A bottle gripper's closing spring sits between a steel cap and a plastic cup, and this rod through the middle keeps the three together when they are taken out. From the cap's inner floor, an M4 hole leads back, with a 4.3 mm mouth 1.2 mm deep; another part lies 5.6 mm behind the floor. The cup has a 5.3 mm bore and, in its outer face, a 7 mm recess 8 mm deep. Fitted, that outer face is 51.4 mm from the floor, moves up to 10 mm inward, and must not touch the rod's end. For fitting, a 1 mm slotted shim between rod end and outer face has to hold the cup 8 mm short, against 122 N. The spring leaves 13.6 mm inside. Wet; 400 a year.

The two positions fix the length. Fitted, the recess floor is 43.4 mm from the cap's floor. The head's underside is at 44.4 mm, 1 mm clear, so the working spring never pulls on the rod. Held short, the cup's outer face is also at 43.4 mm, and the 1 mm shim just fills the gap under the head.

The head is 6.6 mm across, so it passes through the 7 mm recess. The shank is 5 mm in a 5.3 mm bore. It shoulders against the cap's floor, which sets the length without measuring. The M4 end reaches back 5.4 mm, short of the part behind.

A 3 mm relief lets the thread run out before the shoulder. It is the weakest section: 122 N / 7.1 mm² = 17 MPa.

I turn the rod from 316 and saw a 1 mm slot in the head, so a screwdriver fits it from the cup's side.

CAD program (build123d, mm):

```python
"""Guide rod. Keeps the cartridge together when it is out of the gripper."""

from build123d import *

M4 = 4
ANCHOR_Y = -28.5
CAP_Y = ANCHOR_Y - 0.7
CAP_FLOOR = 10
CUP_Y = 32.2
CUP_HOLE_L = 8
ROD_D = 5
ROD_HEAD_D = 6.6
ROD_HEAD_H = 3
ROD_THREAD = 5.4
ROD_SLOT_W = 1
ROD_SLOT_H = 1.2
M4_RELIEF_D = 3
M4_RELIEF_L = 1.2
SEAT_Y = CAP_Y + CAP_FLOOR
ROD_SPARE = 1  # its head is clear of the cup in the closed gripper
ROD_L = CUP_Y - CUP_HOLE_L + ROD_SPARE - SEAT_Y
DOWN = (Align.CENTER, Align.CENTER, Align.MAX)


def outline(corners):
    """A face from corners (x, y, radius)."""
    with BuildSketch(mode=Mode.PRIVATE) as sketch:
        with BuildLine():
            Polyline([c[:2] for c in corners], close=True)
        make_face()
        for x, y, radius in corners:
            if radius:
                fillet(corner(sketch, x, y), radius)
    face = sketch.face()
    return face if face.normal_at().Z > 0 else -face


def corner(sketch, x, y):
    return sketch.vertices().sort_by_distance((x, y, 0))[0]


def stepped(*steps, start=0):
    """Half section of a turned piece, from z = start upward: (diameter, length), or (diameter, length, end diameter) for a cone."""
    points, z = [(0, start)], start
    for d, length, *end in steps:
        points += [p for p in [(d / 2, z)] if p != points[-1]]
        z += length
        points.append(((end[0] if end else d) / 2, z))
    return Plane.XZ * outline([(r, h, 0) for r, h in points + [(0, z)]])


def rims(part, *circles):
    """The round edges (diameter, z) of a piece."""
    return [e for e in part.edges().filter_by(GeomType.CIRCLE) for d, z in circles
            if abs(e.radius - d / 2) < 1e-3 and abs(e.arc_center.Z - z) < 1e-3 and abs(e.normal().Z) > 0.999]


with BuildPart() as part:
    revolve(stepped((M4, ROD_THREAD - M4_RELIEF_L), (M4_RELIEF_D, M4_RELIEF_L), (ROD_D, ROD_L), (ROD_HEAD_D, ROD_HEAD_H), start=-ROD_THREAD), Axis.Z)
    chamfer(rims(part, (M4, -ROD_THREAD)), 0.5)
    with Locations((0, 0, ROD_L + ROD_HEAD_H)):
        Box(2 * ROD_HEAD_D, ROD_SLOT_W, ROD_SLOT_H, align=DOWN, mode=Mode.SUBTRACT)

result = part.part
```
